A hand truck's load plate is screwed up against the open lower ends of two upright box sections. This part sits inside each upright and gives the screw something to pull on.

- Upright: aluminium box, 40 mm deep, 30 mm wide, 3 mm wall. Datum is its cut lower end, which stands on the plate.
- Plate screw: M10, rising 15 mm above the datum, 14 mm behind the upright's front face and at mid-width.
- The upright has 8 mm holes through its front and back walls at mid-width, 32 and 46 mm above the datum.
- Working load: 10 kN downward pull from the screw.
- The uprights are already welded into the frame, and their heat-treated strength at the foot must not suffer again.
- It goes in from below. Nothing limits its height.
- Used outdoors in rain.
- 600 a year.

The pull has to pass from one screw into thin walls without more welding. I use a solid block held by two 8 × 40 mm spring pins through the upright's existing holes. Each pin has a 5 mm bore, so four shear planes give 122 mm², and 10 kN makes 82 MPa on average. The screw pulls 6 mm forward of the middle and the planes lie 17 mm to either side of it, so the front two take 10 × 23 / 34 = 6.8 kN. That makes 110 MPa, still far below what spring steel bears in shear.

The block is 33.6 × 23.6 mm, 0.2 mm clear of the walls on each side, with 2 mm corner radii and a 0.5 mm chamfer on top to lead it in.

The M10 thread sits 6 mm forward of the block's centre, where the screw comes up. It is 18 mm deep for 15 mm of screw. Its drill point ends 25 mm up, 3 mm below the first pin hole. At 56 mm high, the block keeps 6 mm of metal above the upper pin.

6061-T6 matches the upright, so the two don't corrode each other in the wet. The outline is milled, and the pin holes and thread are made in a jig so that they line up with the upright.

The part in build123d (millimetres):

```python
"""Foot block."""

from build123d import *

X = Vector(1, 0, 0)
Z = Vector(0, 0, 1)
COARSE = {3: 0.5, 4: 0.7, 5: 0.8, 6: 1, 8: 1.25, 10: 1.5}  # ISO 261 pitches
LEAD_IN = 0.5
UP_DEEP = 40
UP_WIDE = 30
UP_WALL = 3
UP_X = -UP_DEEP / 2
TOE_SCREW_X, FOOT_HIGH, FOOT_THREAD = -14, 56, 18  # the plate is screwed to a block in each upright's foot, so that no weld softens it
FOOT_PIN, FOOT_PIN_Z = (8, 5, UP_DEEP), (32, 46)  # two spring pins tie each block to the front and back walls
PLUG_PLAY = 0.4
PLUG_ROUND = 2


def hole(at, along, d, depth, **more):
    """A drilled hole; depth is that of the full diameter."""
    return dict(at=tuple(Vector(at)), along=tuple(Vector(along)), d=d, depth=depth, **more)


def tapped(at, along, size, depth, pitch=None):
    """A tapped hole, drilled three pitches deeper than its thread."""
    step = pitch or COARSE[size]
    return hole(at, along, round(size - step + 0.01, 1), depth + 3 * step, tap=size, tap_depth=depth, **({"pitch": pitch} if pitch else {}))


def drill(holes):
    """Cuts a list of holes, with drill points, threads and countersinks, from the part being built."""
    for h in holes:
        r, deep = h.get("ream", h["d"]) / 2, h["depth"]
        mouth = h.get("tap", 2 * r) / 2
        rim = h.get("countersink", 2 * mouth) / 2
        side = [(0, -1), (rim, -1), (rim, 0), (mouth, rim - mouth)] if rim > mouth else [(0, -1), (mouth, -1)]
        if "tap" in h:
            side += [(mouth, h["tap_depth"]), (r, h["tap_depth"])]
        section = Face(Wire.make_polygon([(u, 0, v) for u, v in side + [(r, deep), (0, deep + 0.6 * r)]]))
        add(Plane(h["at"], z_dir=h["along"]) * Solid.revolve(section, 360, Axis.Z), mode=Mode.SUBTRACT)


PLUG = (UP_DEEP - 2 * UP_WALL - PLUG_PLAY, UP_WIDE - 2 * UP_WALL - PLUG_PLAY)
FOOT_HOLES = [tapped((TOE_SCREW_X - UP_X, 0, 0), Z, 10, FOOT_THREAD)] + [hole((PLUG[0] / 2, 0, z), -X, FOOT_PIN[0], PLUG[0] + 1) for z in FOOT_PIN_Z]

with BuildPart() as part:
    with BuildSketch():
        RectangleRounded(*PLUG, PLUG_ROUND)
    extrude(amount=FOOT_HIGH)
    chamfer(part.edges().group_by(Axis.Z)[-1], LEAD_IN)
    drill(FOOT_HOLES)

result = part.part
```
